This piece pushes oil against 200 bar, driven by a ball bearing on a crank. Distances run along its own axis from the crankshaft's centre, in mm.

The bearing is 32 across and 9 wide. Its nearest surface moves from 13.5 to 18.5 and back, 350 times a minute, while the contact line wanders 2.5 to each side. A return spring, 12 outside and 9.6 inside, pushes on the back of the driven end, which runs in a way of 14.5 diameter.

A bronze guide of 6.0 bore reaches from 23.5 to 38. A PTFE rod seal for a 6 mm rod follows it. The oil chamber, also 6.0, is reamed to 50.2. Dead volume costs delivery, but the tip must not touch.

Load: up to 560 N on a delivery stroke, and up to some 14,000 strokes for each dive. Number needed: 60 a year.

One end rolls against a bearing and the other slides through a seal, so both surfaces must be hard and smooth. Bearing steel 100Cr6, turned, hardened and ground, does both in one piece.

The rod is 5.97 in a 6.0 bore. 560 N presses it with 20 MPa and, acting up to 2.5 off the axis, bends it with 560 × 2.5 / 20.9 = 67 MPa more. Hardened 100Cr6 bears many times these 87 MPa, so wear and fit decide, not strength.

The head is 14 across and 3 thick. The corner of the roller's contact reaches √(2.5² + 4.5²) = 5.1 mm from the axis, inside the flat face of 6.5 radius. The head's rim also covers the spring's full 12 mm. A 1 mm cone under the head relieves the corner, where the wandering load bends the rod.

With 31.5 overall the tip ends at 50.0, 0.2 short of the reamed end. Its edge tapers by 0.4 over 1 mm, so that it enters the seal without cutting the lip.

CAD program (FreeCAD, mm):

```python
"""Plunger. z runs from the head's face (z = 0) to the tip; that face moves between 13.5 and 18.5 from the crankshaft's centre."""

import FreeCAD as App
import Part
from FreeCAD import Vector

PLUNGER_D = 6
PLUNGER_L = 31.5
TAPPET_D = 14
TAPPET_T = 3


def half_section(points):
    """The face within points (radius, height), to be revolved about z."""
    corners = [Vector(r, 0, z) for r, z in points]
    return Part.Face(Part.makePolygon(corners + corners[:1]))


PLUNGER_R = PLUNGER_D / 2 - 0.015
PLUNGER_PROFILE = [(0, 0), (TAPPET_D / 2 - 0.5, 0), (TAPPET_D / 2, 0.5), (TAPPET_D / 2, TAPPET_T), (PLUNGER_R + 1, TAPPET_T), (PLUNGER_R, TAPPET_T + 1),
                   (PLUNGER_R, PLUNGER_L - 1), (PLUNGER_R - 0.4, PLUNGER_L), (0, PLUNGER_L)]

result = half_section(PLUNGER_PROFILE).revolve(Vector(0, 0, 0), Vector(0, 0, 1), 360)
Part.show(result)
```
